On a robot's turret the cable harness, an 18 mm bundle, must pass from a channel to the hollow hub of the swinging arm, and this part carries it across and backs a separate lid. Measured from the shoulder axis, in the plane of the channel's end face, the channel's opening is 68 x 64 mm, centred 220 mm to the rear and 195 mm below, in a face of about 120 x 100 mm. The arm's hub ends 2 mm behind that plane, with a 96 mm mouth on the axis, and turns through 225° with a rubber lip 123 mm across that must run on this part. Coolant mist and chips must stay out; 400 are needed a year.

The duct is a shallow tray that joins two holes and gives the arm's lip seal a flat track. I sand-cast it in A356, open side down, and face only the rim and the back.

It runs from the shoulder at 49.5° down to the rear and is 130 mm wide. At the back that leaves 64.6 mm of radius, so the 61.5 mm lip stays on metal with 3 mm to spare. The round opening on the axis is about 90 mm across, well inside the lip's track.

Four M8 screws through the foot, 92 x 46 mm apart, straddle the channel's opening. The floor is 9 mm thick, spot-faced to 7 under their heads.

The tray is 18 mm high overall, with a flange 16 mm wide all round, save where the spot faces of the two rear M8 screws cut it to 8.5 mm. That height takes seven blind M5 threads for the lid, drilled just under 15 mm, so no hole breaks through the sealing face.

The part in CadQuery (millimetres):

```python
"""Duct.

X points forward, Y down and Z away from the channel, whose end face is Z = 0. The shoulder axis is at X 150, Y -565.
"""

import math
import cadquery as cq

SHOULDER_AHEAD, SHOULDER_HEIGHT = 150, 565
DRAFT = 1.2
PITCH = {5: 0.8}
CLEARANCE = {8: 9}
COUNTERBORE = {8: 15}
CABLE_WAY = (-104, -36)  # rear and front of the channel's opening
DUCT_DEEP = 18
DUCT_ANGLE, DUCT_RUN, DUCT_HALF, DUCT_FLANGE = 49.5, 150, 65, 16
DUCT_FOOT = (-130, 318, 428)  # rear, bottom and top of the duct's lower end
DUCT_SCREWS = [(-114, -350), (-114, -396), (-22, -350), (-22, -396)]


def outline(corners):
    """A sketch through corners (u, v, radius)."""
    points = [(u, v) for u, v, _ in corners]
    shape = cq.Sketch().polygon([*points, points[0]])
    for u, v, radius in corners:
        shape = shape.vertices(cq.selectors.NearestToPointSelector((u, v, 0))).fillet(radius).reset()
    return shape


def on_duct(along, across):
    """A place on the duct, measured from the shoulder's axis."""
    c, s = math.cos(math.radians(DUCT_ANGLE)), math.sin(math.radians(DUCT_ANGLE))
    return SHOULDER_AHEAD - along * c - across * s, SHOULDER_HEIGHT - along * s + across * c


def duct_plan(inset):
    half, (rear, low, high) = DUCT_HALF - inset, DUCT_FOOT

    def meets(side, z):
        x, height = on_duct(0, side)
        return x - (height - z) / math.tan(math.radians(DUCT_ANGLE)), z

    corners = [
        (*on_duct(-half, half), half - 1),
        (*on_duct(-half, -half), half - 1),
        (*meets(-half, low + inset), 60 - inset),
        (rear + inset, low + inset, 26 - inset),
        (rear + inset, high - inset, 26 - inset),
        (*meets(half, high - inset), 20 + inset),
    ]
    return outline([(x, -z, radius) for x, z, radius in corners])


def duct_spots(inset):
    """The places of the cover's screws, that far inside the duct's edge."""
    spots = [
        *[on_duct(along, side * (DUCT_HALF - inset)) for along in (5, DUCT_RUN) for side in (-1, 1)],
        on_duct(inset - DUCT_HALF, 0),
        (DUCT_FOOT[0] + inset, 373),
        (-68, DUCT_FOOT[1] + inset),
    ]
    return [(x, -z) for x, z in spots]


def duct_window(u, v, size, radius):
    return (
        cq.Workplane("XY", origin=(u, v, 10))
        .placeSketch(cq.Sketch().rect(size, size).vertices().fillet(radius))
        .extrude(-22, taper=2)
    )


duct_skin = (
    cq.Workplane("XY", origin=(0, 0, DUCT_DEEP))
    .placeSketch(duct_plan(0))
    .extrude(-DUCT_DEEP, taper=DRAFT)
)

duct_room = (
    cq.Workplane("XY", origin=(0, 0, DUCT_DEEP))
    .placeSketch(duct_plan(DUCT_FLANGE))
    .extrude(9 - DUCT_DEEP, taper=DRAFT)
    .faces("<Z")
    .edges()
    .fillet(2)
)

duct = (
    duct_skin
    .cut(duct_room)
    .cut(duct_window(sum(CABLE_WAY) / 2, -372, 60, 12))
    .cut(duct_window(SHOULDER_AHEAD, -SHOULDER_HEIGHT, 90, 44))
)

# M8 clearance holes, with 7 mm under the heads
duct = (
    duct.faces(">Z")
    .workplane(origin=(0, 0, DUCT_DEEP))
    .pushPoints(DUCT_SCREWS)
    .cboreHole(CLEARANCE[8], COUNTERBORE[8], DUCT_DEEP - 7)
)

# M5 x 16 tapped holes for the cover, which is 4.5 mm thick under the heads
thread_depth = 16 - 4.5 + 2 * PITCH[5]
drill_depth = thread_depth + 2 * PITCH[5]
duct = (
    duct.faces(">Z")
    .workplane(origin=(0, 0, DUCT_DEEP))
    .pushPoints(duct_spots(7.5))
    .hole(5, thread_depth)
    .pushPoints(duct_spots(7.5))
    .hole(5 - PITCH[5], drill_depth)
)

result = duct
```
